For a running robot's right leg, 100 a year: the frame from knee to ankle, holding two ankle drives. From the knee axis at the leg's midplane (x forward, y left, z up, mm), the knee flange faces outboard at y −33, with a 25 recess and six M5 threads and a rear 4 dowel on a 42 circle. Drives, 74 across and 53 long, have outputs at z −118, y −27 and z −217, y 27; each mounts 7 behind its output by a 50 pilot and six M3 on a 58 circle, the first 30° from its sockets, which face back at 45°, down and up respectively. At z −340 a cross, 36 wide, turns in two 12 x 28 x 8 bearings ending at y ±28. Rod ends, 21 wide, ride 36 behind the ankle through 45° toes-down. The thigh's knee cap, 115 across, lies round the knee axis inboard of the flange. The knee bends from 0 to 135°; 4° past either end the thigh stops this frame, stretched at the knee plate's front edge (x 32, near z −25), folded at the back below the knee. M3 threads: shin guard x 44, z −84, −236; cable clips y 26, (x, z) 12, −65 and 6, −167.5. Loads: 1,000 N, 100 N m at the knee, 1,375 N a rod.

The two drives face opposite ways and each is as long as the leg is wide. I therefore use a front spine, 52 mm wide and 5 mm thick, with a 6 mm plate outside for the upper drive and another inside for the lower. Each drive enters from the open side opposite its plate. A 6 mm web between the two pockets ties spine and plates together.

It is milled in one piece from 7075, so the knee pad, drive seats and ankle bores need no bolted joints between them. Pocket corners have radii of 8.5 mm or more, for a stout cutter.

A 9 mm knee plate stands out to meet the flange. Below, the fork's lugs are 9.5 mm thick: 8 mm of bearing seat, open outward, and a 1.5 mm lip behind the outer ring. The 37 mm gap clears the cross by 0.5 mm a side.

A 26 mm round relief at the back of the fork lets the rod ends rise when the toes point down. Flats behind the drive rings give the vise a hold.

The part in FreeCAD (millimetres):

```python
"""Right shank frame."""

import math
import FreeCAD as App
import Part
from FreeCAD import Vector

SHANK = 340
KNEE_Y = 33
UPPER_DRIVE_Z, LOWER_DRIVE_Z, DRIVE_Y = -118, -217, 27  # ankle drives on the shank
CRANK = 36
LIMITS = {"ankle pitch": (-25, 45)}
PLAY = 0.04
PRESS = 0.02
LEAD = 0.4  # lead-in chamfer
PITCH = {2: 0.4, 2.5: 0.45, 3: 0.5, 4: 0.7, 5: 0.8, 6: 1, 8: 1.25}
CLEAR = {2: 2.4, 2.5: 2.9, 3: 3.4, 4: 4.5, 5: 5.5, 6: 6.6, 8: 9}
COUNTERBORE = {2.5: 4.9, 3: 6.1, 4: 7.6, 5: 9.2}
BEARINGS = {"6001": (12, 28, 8)}
ANKLE_SEAT = BEARINGS["6001"][1] - PRESS


class Module:
    """A joint module. Its output face is z = 0, its body lies toward -z and its sockets look along +x."""

    def __init__(self, d, nose, seat, mount, output, pad, pilot, dowel):
        self.d = d  # housing
        self.nose = nose  # pilot of the housing
        self.seat = seat  # mounting face behind the output face
        self.mount = mount  # bolt circle, thread, screw length
        self.output = output  # bolt circle, thread, screw length
        self.pad = pad  # link under the heads of the output screws
        self.pilot = pilot
        self.dowel = dowel


LARGE = Module(d=98, nose=71, seat=8, mount=(81, 4, 10), output=(42, 5, 20), pad=4, pilot=25, dowel=4)
SMALL = Module(d=74, nose=50, seat=7, mount=(58, 3, 10), output=(27, 4, 14), pad=3, pilot=15, dowel=3)
SPIGOT = 1.6  # of a link, into the output flange


def plane(origin, x_dir, z_dir):
    """A placement with its x and z axes along the given directions."""
    x, z = Vector(*x_dir).normalize(), Vector(*z_dir).normalize()
    return App.Placement(Vector(*origin), App.Rotation(x, z.cross(x), z, "ZXY"))


def offset(place, height):
    return place * App.Placement(Vector(0, 0, height), App.Rotation())


XZ = plane((0, 0, 0), (1, 0, 0), (0, -1, 0))
YZ = plane((0, 0, 0), (0, 1, 0), (1, 0, 0))
BACK = (-1, 0, 0)
KNEE_PAD = plane((0, KNEE_Y, 0), BACK, (0, 1, 0))
UPPER_DRIVE_SEAT = plane((0, DRIVE_Y, UPPER_DRIVE_Z), (-1, 0, -1), (0, 1, 0))
LOWER_DRIVE_SEAT = plane((0, -DRIVE_Y, LOWER_DRIVE_Z), (-1, 0, 1), (0, -1, 0))
KNEE_PLATE_T = 9
KNEE_HALF = 32
SHANK_HALF, SHANK_FRONT = DRIVE_Y - 1, 44
FORK_IN, FORK_OUT, FORK_DEPTH, LUG_R = 18.5, 28, 38, 17  # ankle forks of shank and foot
FORE = (1, 0, 0)
SHIN_SPOTS = [(SHANK_FRONT, 0, z, FORE) for z in (-84, -236)]
CLIP_SPOTS = [(12, -65), (6, (UPPER_DRIVE_Z + LOWER_DRIVE_Z) / 2)]  # inside the shank: x, z


def polar(r, angle):
    return r * math.cos(math.radians(angle)), r * math.sin(math.radians(angle))


def circle_of(diameter, count=6, start=30):
    return [polar(diameter / 2, start + 360 * k / count) for k in range(count)]


def shape(points):
    """A face from corners (u, v) or (u, v, radius)."""
    marks = []
    for a, b, c in zip([points[-1], *points], points, [*points[1:], points[0]]):
        at = Vector(b[0], b[1], 0)
        u = (Vector(a[0], a[1], 0) - at).normalize()
        v = (Vector(c[0], c[1], 0) - at).normalize()
        r, half = b[2] if len(b) > 2 else 0, u.getAngle(v) / 2
        if r:
            marks.append([at + u * (r / math.tan(half)), at + (u + v).normalize() * (r / math.sin(half) - r), at + v * (r / math.tan(half))])
        else:
            marks.append([at])
    return joined(marks)


def belt(circles):
    """A face whose edge runs anticlockwise round circles (u, v, radius); a negative radius is passed on its other side."""
    normals = []
    for a, b in zip(circles, [*circles[1:], circles[0]]):
        normals.append(math.degrees(math.atan2(b[1] - a[1], b[0] - a[0]) - math.acos((a[2] - b[2]) / math.dist(a[:2], b[:2]))))
    marks = []
    for (u, v, r), come, go in zip(circles, [normals[-1], *normals], normals):
        sweep = (go - come) % 360 - (360 if r < 0 else 0)
        marks.append([Vector(u, v, 0) + Vector(*polar(r, come + sweep * f), 0) for f in ((0, 0.5, 1) if r else (0,))])
    return joined(marks)


def joined(marks):
    """Arcs (three points) and corners (one point), joined by straight lines."""
    edges = []
    for mark, after in zip(marks, [*marks[1:], marks[0]]):
        if len(mark) == 3:
            edges.append(Part.Arc(*mark).toShape())
        if (mark[-1] - after[0]).Length > 1e-6:
            edges.append(Part.LineSegment(mark[-1], after[0]).toShape())
    return Part.Face(Part.Wire(edges))


def oblong(u0, u1, v0, v1, r=0):
    return shape([(u0, v0, r), (u1, v0, r), (u1, v1, r), (u0, v1, r)])


def disc(d, u=0, v=0):
    return Part.Face(Part.Wire([Part.makeCircle(d / 2, Vector(u, v, 0))]))


def slab(place, sketch, start, end):
    """Extrudes a sketch between two heights over its plane."""
    solid = sketch.extrude(Vector(0, 0, end - start))
    solid.Placement = offset(place, start)
    return solid


def across(sketch, y0, y1):
    """Extrudes a side view (x, z) from y0 to y1."""
    return slab(XZ, sketch, -y1, -y0)


def turned(place, r0, z0, r1, z1):
    """A cylinder or cone about the plane's normal, from radius r0 at z0 up to r1 at z1."""
    base, axis = place.multVec(Vector(0, 0, z0)), place.Rotation.multVec(Vector(0, 0, 1))
    if r0 == r1:
        return Part.makeCylinder(r0, z1 - z0, base, axis)
    return Part.makeCone(r0, r1, z1 - z0, base, axis)


def drilled(part, place, points, d, depth):
    """Holes from the plane downward."""
    down = place.Rotation.multVec(Vector(0, 0, -1))
    for u, v in points:
        part = part.cut(Part.makeCylinder(d / 2, depth, place.multVec(Vector(u, v, 0)), down))
    return part


def tapped(part, place, points, thread, depth):
    """Blind tapped holes; the core hole goes two pitches further."""
    part = drilled(part, place, points, thread, depth)
    return drilled(part, place, points, round(thread - PITCH[thread] + 0.001, 2 if thread < 3 else 1), depth + 2 * PITCH[thread])


def module_seat(part, m, seat, lead=LEAD):
    """Pilot bore and counterbored holes in a link's ring, which lies between 1 and m.seat behind the output face."""
    r = m.nose / 2
    part = part.cut(turned(seat, r, -m.seat, r, -1))
    part = part.cut(turned(seat, r + lead, -m.seat, r, lead - m.seat))
    circle, thread, _ = m.mount
    part = drilled(part, offset(seat, -1), circle_of(circle), CLEAR[thread], m.seat - 1)
    return drilled(part, offset(seat, -1), circle_of(circle), COUNTERBORE[thread], thread)


def output_pad(part, m, pad, thickness):
    """Spigot, centre hole, dowel hole and counterbored holes where a link sits on an output flange."""
    r = (m.pilot - PLAY) / 2
    spigot = turned(pad, r, LEAD - SPIGOT, r, 0).fuse(turned(pad, r - LEAD, -SPIGOT, r, LEAD - SPIGOT))
    part = part.fuse(spigot).removeSplitter()
    circle, thread, _ = m.output
    top = offset(pad, thickness)
    part = drilled(part, top, circle_of(circle), CLEAR[thread], thickness)
    part = drilled(part, top, circle_of(circle), COUNTERBORE[thread], thickness - m.pad)
    part = drilled(part, top, [(0, 0)], COUNTERBORE[thread], thickness + SPIGOT)
    return drilled(part, top, [(circle / 2, 0)], m.dowel + 0.1, thickness)


def spot(x, y, z, way):
    """A screw's place on a frame's face; way points out of the frame."""
    return App.Placement(Vector(x, y, z), App.Rotation(Vector(0, 0, 1), Vector(*way)))


def shell_threads(part, spots, through):
    """M3 threads for a shell's screws, through a plate of that thickness."""
    for s in spots:
        part = drilled(part, spot(*s), [(0, 0)], 3, through)
    return part


def ankle_seat(part, place):
    """A bearing seat in a lug, open outward, with a lip behind the outer ring."""
    r, floor = ANKLE_SEAT / 2, FORK_OUT - BEARINGS["6001"][2]
    part = part.cut(turned(place, r - 2, FORK_IN, r - 2, FORK_OUT))
    part = part.cut(turned(place, r, floor, r, FORK_OUT))
    return part.cut(turned(place, r, FORK_OUT - LEAD, r + LEAD, FORK_OUT))


def make_left_shank_frame():
    """A front spine with a plate outside for the upper drive and one inside for the lower; knee plate above, fork below."""
    front, spine, back, half = SHANK_FRONT, SHANK_FRONT - 5, -22, SHANK_HALF
    web, fork, arch = (UPPER_DRIVE_Z + LOWER_DRIVE_Z) / 2, FORK_DEPTH - SHANK, UPPER_DRIVE_Z + 43
    plate = DRIVE_Y - SMALL.seat
    lug = [(-LUG_R, -SHANK - LUG_R, LUG_R - 0.1), (LUG_R, -SHANK - LUG_R, LUG_R - 0.1)]
    part = across(shape([(front, -62, 1), (-10, -62, 6), (back, arch), (back, -262, 40), (-LUG_R, -284, 40), *lug, (LUG_R, fork + 14, 12), (front, -244, 30)]), -half, half)
    part = part.cut(across(shape([(-60, -62), (-14, -62), (-14, -68, 1), (spine, -68, 8.5), (spine, web + 3, 8.5), (-60, web + 3)]), -half, plate))
    part = part.cut(across(shape([(-60, web - 3), (spine, web - 3, 8.5), (spine, -242, 25), (LUG_R - 8, fork + 10, 8.5), (-60, fork + 10)]), -plate, half))
    for z, y0, y1 in ((UPPER_DRIVE_Z, plate, half), (LOWER_DRIVE_Z, -half, -plate)):
        blend = math.sqrt(47.2 ** 2 - (9 - back) ** 2)
        ring = across(belt([(back, z + 40, 0), (back - 9, z + blend, -9), (0, z, 38), (back - 9, z - blend, -9), (back, z - 40, 0), (0, z, 0)]), y0, y1)
        part = part.fuse(ring).removeSplitter()
    part = part.cut(Part.makeBox(30, 100, 400, Vector(1.5 - SMALL.d / 2 - 30, -50, -400)))  # flats for the vises
    part = part.fuse(across(shape([(LUG_R, fork + 10), (-LUG_R, fork + 10), *lug]), -FORK_OUT, FORK_OUT)).removeSplitter()
    horn = [(spine - 1, arch, 37), (spine - 1, UPPER_DRIVE_Z, 1), (front, UPPER_DRIVE_Z, 1)]
    part = part.fuse(across(shape([*horn, (front, -62, 1), (-10, -62, 6), (back, arch)]), half, KNEE_Y)).removeSplitter()
    knee = shape([*horn, (front, -62), (KNEE_HALF, -36, 40), (KNEE_HALF, KNEE_HALF, KNEE_HALF - 0.1), (-KNEE_HALF, KNEE_HALF, KNEE_HALF - 0.1), (-KNEE_HALF, arch, 8)])
    part = part.fuse(across(knee, KNEE_Y, KNEE_Y + KNEE_PLATE_T)).removeSplitter()
    part = part.cut(slab(YZ, oblong(-FORK_IN, FORK_IN, -SHANK - 40, fork, 6.5), -40, 40))
    for z0, z1 in ((-152, -96), (-226, -182)):
        part = part.cut(slab(YZ, oblong(-12, 12, z0, z1, 9), spine - 1, front))
    part = part.cut(across(disc(20, -2, -270), -half, 0))
    x, z = polar(CRANK, 180 - LIMITS["ankle pitch"][1])
    part = part.cut(across(disc(26, x, z - SHANK), -FORK_OUT, FORK_OUT))  # room for the rod ends, toes down
    for seat in (UPPER_DRIVE_SEAT, LOWER_DRIVE_SEAT):
        part = module_seat(part, SMALL, seat)
        part = ankle_seat(part, App.Placement(Vector(0, 0, -SHANK), seat.Rotation))
    part = output_pad(part, LARGE, KNEE_PAD, KNEE_PLATE_T)
    part = shell_threads(part, SHIN_SPOTS, front - spine + 1)
    return tapped(part, offset(XZ, half), CLIP_SPOTS, 3, 7.5)


left = make_left_shank_frame()

result = left.mirror(Vector(0, 0, 0), Vector(0, 1, 0))
Part.show(result)
```
